- Middle one of three concentric shafts in a robot's forearm. It carries 22 N·m at peak, at up to 3,000 rpm, from a rear pulley to a mitre gear.
- Datum: the rear end. A ring on the shaft inside begins at 983 mm and must stay clear.
- Pulley, bore 30 mm: 0 to 18.5 mm. Mitre gear, bore 30 mm: 958 to 976 mm. Both take 5 × 5 × 16 keys.
- Outside bearings, bore 30 mm: needle bearing at 23 to 43 mm, ball bearing at 878 to 897 mm. The ball bearing locates the tube both ways.
- It turns inside a tube with a 36 mm bore and, from 831 to 867 mm, inside a reducer with a 34 mm bore. Two oil seals run on its skin, at 826 to 830 mm and at 867 to 874 mm.
- A 15 mm shaft turns inside it, in two needle bearings of 21 mm outside diameter, 16 mm long, one near each end. A 21 mm seal, 4 mm wide, closes the front end. A bronze bush, 20 mm in outside diameter, is glued into the tube at 477 to 497 mm and steadies the shaft.
- 1,000 a year.

Whirling, not torque, decides this tube. At 30 × 20 mm, 22 N·m makes 5 MPa in shear away from the key seats. Over the 850 mm between its bearings the bare tube would whirl at about 6,000 rpm, twice the working speed. The shaft inside leans on it through the bush, and adds 45% to its mass but only 8% to its stiffness. That brings whirling down to about 5,200 rpm, still 1.7 times the working speed. The sizes leave 3 mm to the tube outside, 2 mm to the reducer and 2.5 mm to the shaft inside.

Hardened, ground tube comes at the diameter that all four bores need, so it is sawn to length and never turned down. Both ends have a slim lead-in, 0.5 mm deep, so that bearings start easily.

Pulley, ball bearing and gear are held by snap rings in five grooves. These are only 0.4 mm deep and stay in the hard skin.

Each end is bored to 21 mm for 21 mm of length. That takes an inner bearing, and at the front the seal after it. The two key seats are 3 mm deep and leave 1.5 mm of wall over these bores, the tube's thinnest places.

CAD program (CadQuery, mm):

```python
"""Bend tube, along z: its rear end, the brief's datum, lies at z = -197, and its front end at z = 784."""

import cadquery as cq

FOREARM_L = 1000
KEY_W = 5
KEY_SUNK = 3
KEY_SHORT = 16
GROOVE_D, GROOVE_W = 29.2, 1.6  # snap rings WR, whose shallow grooves stay within the hard skin of the tubes
ROLLER_OUT = 54
BEARING_W = 19  # 6306
PULLEY_W = 18.5
MITRE_TOE = 24
MITRE_BACK = 42
TUBE_D = 30
TUBE_BORE = 20
ROLL_SEAT = -374
ROLL_FACE = ROLL_SEAT + ROLLER_OUT
BEND_BELT_X = -197
GEAR_KEY = (MITRE_TOE + MITRE_BACK) / 2
SHAFT_LEAD, SEAT_STEP, SEAT_L = (0.5, 1.5), 1, 21  # a lead-in's depth and length; bearing seats lie this far over the bore
BEND_APEX = FOREARM_L - 263  # apex of the mitre gears, from the wrist centre, which lies at z = FOREARM_L
TUBE_BEARING_X = FOREARM_L + ROLL_FACE + 1
BEND_TUBE_END = BEND_APEX + MITRE_BACK + 5

keys = [BEND_BELT_X + 10, BEND_APEX + GEAR_KEY]  # middles
grooves = [  # lower ends
    BEND_BELT_X + PULLEY_W,
    TUBE_BEARING_X - GROOVE_W, TUBE_BEARING_X + BEARING_W,
    BEND_APEX + MITRE_TOE - GROOVE_W, BEND_APEX + MITRE_BACK,
]
seats = [BEND_BELT_X, BEND_TUBE_END - SEAT_L]  # lower ends

r, bore, (deep, lead) = TUBE_D / 2, TUBE_BORE / 2, SHAFT_LEAD

# Ground stock with a lead-in at each end
result = (
    cq.Workplane("XZ")
    .polyline([
        (bore, BEND_BELT_X), (r - deep, BEND_BELT_X), (r, BEND_BELT_X + lead),
        (r, BEND_TUBE_END - lead), (r - deep, BEND_TUBE_END), (bore, BEND_TUBE_END),
    ])
    .close()
    .revolve(360, (0, 0, 0), (0, 1, 0))
)

# Closed key seats on the +x side
result = result.cut(
    cq.Workplane("YZ", origin=(r - KEY_SUNK, 0, 0))
    .pushPoints([(0, middle) for middle in keys])
    .slot2D(KEY_SHORT, KEY_W, 90)
    .extrude(KEY_SUNK + 1)
)

# Circlip grooves
for start in grooves:
    result = result.cut(
        cq.Workplane("XY", origin=(0, 0, start)).circle(TUBE_D).circle(GROOVE_D / 2).extrude(GROOVE_W)
    )

# Bearing seats
for start in seats:
    result = result.cut(
        cq.Workplane("XY", origin=(0, 0, start)).circle((TUBE_BORE + SEAT_STEP) / 2).extrude(SEAT_L)
    )
```
